Each pole of a transformer terminal needs a conductor from the clamped wire to the winding's lead. Datum: foot of the housing's front face, y rearward, z up.

A steel cage, 3.8 mm wide inside and lying from y = 6 to 13, pulls the wire up from below. An M3 screw stands on top at y = 9.5, and together they squeeze the conductor with about 830 N. The wire's entry hole has its top at z = 15. The housing offers a slot at y = 14.9, at least 5.7 mm wide and 1.2 mm thick, closed above at z = 14, and a neck 3.6 mm wide above that. The part goes in from below, and the slot is then closed by hot-forming under it at z = 9.5.

The lead, up to 0.85 mm bare wire, comes from underneath and is soldered at about z = 7. Current is 2.5 A at most. Copper wires must not corrode on it. 360,000 a year.

One bent strip does it: an arm under the screw, a leg down the slot, and a tag for the solder. Brass C260 bends well, conducts and solders. Tin over it suits copper wires. At this number it runs through a progressive die.

The strip is 1 mm thick and 3.2 mm wide, which leaves 0.3 mm on each side inside the cage. The arm's underside is at z = 15, level with the top of the wire's entry, and it reaches forward to y = 6.1, so nearly the whole length of the cage has bar above it.

On the leg, wings widen the strip to 5.4 mm between z = 9.5 and 13.7. They fit the slot and give the formed plastic an edge to hold.

The tag turns forward at z = 7 and has a 1.2 mm hole for the lead. The section there is (3.2 - 1.2) x 1 = 2 mm², so 2.5 A gives 1.25 A/mm².

CAD program (CadQuery, mm):

```python
"""Current bar."""

import cadquery as cq

BAR_T, BAR_R, BAR_W, BAR_Z, BAR_TIP = 1, 0.8, 3.2, 15, 6.1
LEG_Y, LEG_W, LEG_Z, LEG_TOP = 14.9, 5.4, 9.5, 13.7
TAG_Z, TAG_TIP, TAG_HOLE, TAG_HOLE_Y = 7, 7, 1.2, 8.8


def bar_section():
    """Corners of the current bar's section: clamping arm, leg and solder tag."""
    outside, inside = LEG_Y + BAR_T / 2, LEG_Y - BAR_T / 2
    return [
        (BAR_TIP, BAR_Z + BAR_T),
        (outside, BAR_Z + BAR_T),
        (outside, TAG_Z),
        (TAG_TIP, TAG_Z),
        (TAG_TIP, TAG_Z + BAR_T),
        (inside, TAG_Z + BAR_T),
        (inside, BAR_Z),
        (BAR_TIP, BAR_Z),
    ]


bar = (
    cq.Workplane("YZ")
    .polyline(bar_section())
    .close()
    .extrude(BAR_W / 2, both=True)
    # inside of the bends, then outside
    .edges("|X and >>Y[-2]")
    .fillet(BAR_R)
    .edges("|X and >Y")
    .fillet(BAR_R + BAR_T)
)

leg = cq.Workplane("XY", origin=(0, LEG_Y, (LEG_Z + LEG_TOP) / 2)).box(LEG_W, BAR_T, LEG_TOP - LEG_Z)
tag_hole = cq.Workplane("XY", origin=(0, TAG_HOLE_Y, TAG_Z)).circle(TAG_HOLE / 2).extrude(2 * BAR_T, both=True)

result = bar.union(leg).cut(tag_hole)
```
